A spraying drone's pump moves 18 L/min of pesticide or fertiliser at 3,000 rpm and 0.8 bar with a rubber impeller of eight flexible vanes, 41 mm over the tips and 18.8 mm wide; this part is the housing it runs in. From the mounting face, with z along the shaft, a 6 mm shaft and a 16 mm centring spigot 2.5 mm high come up from the motor, a 6 × 16 × 5 mm shaft seal has to sit between motor and liquid, four M3 screws on a 54 mm circle clamp everything, and a flat cover closes the far end with an O-ring of 42 × 1.5 mm. Hoses join at opposite sides by push-in fittings for 16 mm spigots, and 2,000 bodies are needed a year.

An impeller like this pumps because its vanes bend on one side and open on the other, so the chamber can't be round. Its wall is a 20 mm radius over one half and 16.5 mm over the other, with a ramp across each port. The vanes reach 20.5 mm and so press on the wall all round.

Crop chemicals and the curved wall both point to injection-moulded polypropylene; 30% glass keeps it stiff under the screws. The chamber is 19 mm deep, 0.2 mm more than the impeller. Behind the cam the wall is hollowed, because a thick lump there would sink and spoil the curve.

One 16 mm bore takes both the motor's spigot and the shaft seal, so the seal runs true to the shaft. The two port spigots are 16 mm outside and 11 mm inside, and reach 48 mm from the axis, clear of the body, for the fittings to grip. A slide in the mould forms each bore.

CAD program (build123d, mm):

```python
"""Pump body."""

import math
from build123d import *

UP = (0, 0, 1)
SIDES = (1, -1)
CHAMBER_D, CAM_R, RAMP_END, PUMP_WALL, PUMP_FLOOR, PUMP_TOP, PORT_Z, PORT_L, PORT_D, PORT_BORE = 40, 16.5, 20, 3.5, (8, 11), 30, 20, 48, 16, 11
PUMP_SCREW_R = 27
PUMP_SHAFT = 6
PUMP_PILOT = 16


def outline(points, radius=0):
    anticlockwise = sum(a[0] * b[1] - a[1] * b[0] for a, b in zip(points, [*points[1:], points[0]])) > 0
    with BuildSketch() as flat:
        Polygon(*(points if anticlockwise else points[::-1]), align=None)
        if radius:
            fillet(flat.vertices(), radius)
    return flat.sketch


def rod(d, at, along, length, end_d=None):
    """A cylinder, or with end_d a cone."""
    plane = Plane(Vector(at), z_dir=Vector(along))
    return Solid.make_cone(d / 2, end_d / 2, length, plane) if end_d is not None else Solid.make_cylinder(d / 2, length, plane)


def prism(sketch, start, end, taper=0, edge=0, plane=Plane.XY):
    """The sketch drawn from start to end over the plane, narrowing by the taper, its far edge rounded."""
    way = Axis(plane.offset(start).origin, plane.z_dir * (end - start))
    with BuildPart() as body:
        extrude(plane.offset(start) * sketch, abs(end - start), dir=way.direction)
        if taper:
            draft(body.faces().sort_by(way)[1:-1], Plane(way.position, z_dir=way.direction), taper)
        if edge:
            fillet(body.faces().sort_by(way)[-1].edges(), edge)
    return body.part


def turned(profile, radius=0):
    """A profile of (radius, z) turned about z."""
    with BuildPart() as body:
        revolve(Plane.XZ * outline(profile, radius), Axis.Z)
    return body.part


def circle_of(radius, count, first=0):
    return [(radius * math.cos(a), radius * math.sin(a)) for k in range(count) for a in [math.radians(first + 360 * k / count)]]


PUMP_SCREWS = circle_of(PUMP_SCREW_R, 4, 45)


def chamber_plan():
    """Two arcs about the shaft, joined by a ramp across each port: the vanes fold over the outlet and open over the inlet."""
    start = RAMP_END - math.degrees(math.acos(2 * CAM_R / CHAMBER_D))
    wide, narrow = (Vector(r, 0).rotate(Axis.Z, a) for r, a in ((CHAMBER_D / 2, RAMP_END), (CAM_R, start)))
    with BuildSketch() as plan:
        with BuildLine():
            ThreePointArc(wide, (0, CHAMBER_D / 2), (-wide.X, wide.Y))
            ThreePointArc(narrow, (0, -CAM_R), (-narrow.X, narrow.Y))
            for s in SIDES:
                Line((s * wide.X, wide.Y), (s * narrow.X, narrow.Y))
        make_face()
    return plan.sketch


def port_cores():
    return [rod(PORT_BORE + 0.4, (s * PORT_L, 0, PORT_Z), (-s, 0, 0), PORT_L - 15, PORT_BORE - 0.3) for s in SIDES]


def cam_core():
    """Hollows the wall behind the cam, and under the ports."""
    slot = turned([(CAM_R + 2.2, 0), (CHAMBER_D / 2 + 1.8, 0), (CHAMBER_D / 2 + 1.5, PUMP_TOP - 3), (CAM_R + 2.5, PUMP_TOP - 3)])
    return slot & prism(outline([(-30, 0), (2, 0), (1.7, 12.5), (-7, 12.5), (-7.3, PUMP_TOP), (-30, PUMP_TOP)]), -30, 30, plane=Plane.YZ)


outer = CHAMBER_D + 2 * PUMP_WALL + 1
with BuildPart() as body:
    for z in (0, PUMP_TOP):
        add(rod(outer, (0, 0, PORT_Z), (0, 0, z - PORT_Z), abs(z - PORT_Z), outer - abs(z - PORT_Z) / 30))
        add([rod(8.4, (x, y, PORT_Z), (0, 0, z - PORT_Z), abs(z - PORT_Z), 8) for x, y in PUMP_SCREWS])
        add([rod(3.3, (x, y, PORT_Z), (0, 0, z - PORT_Z), abs(z - PORT_Z), 3.7) for x, y in PUMP_SCREWS], mode=Mode.SUBTRACT)
    for s in SIDES:  # spigots for 16 mm push-in fittings
        tail = [(0, 18), (PORT_D / 2, 18), (PORT_D / 2, PORT_L - 1), (PORT_D / 2 - 0.8, PORT_L), (0, PORT_L)]
        add(turned(tail).moved(Pos(0, 0, PORT_Z) * Rot(0, 90 * s, 0)))
    add(prism(chamber_plan(), PUMP_TOP, PUMP_FLOOR[1], 0.5), mode=Mode.SUBTRACT)
    add(turned([(11, 0), (CHAMBER_D / 2 + 0.5, 0), (CHAMBER_D / 2 + 0.2, PUMP_FLOOR[0]), (11.3, PUMP_FLOOR[0])]), mode=Mode.SUBTRACT)
    add([rod(PUMP_PILOT, (0, 0, 0), UP, PUMP_FLOOR[0]), rod(PUMP_SHAFT + 1, (0, 0, 0), UP, PUMP_TOP), cam_core(), *port_cores()], mode=Mode.SUBTRACT)

result = body.part
```
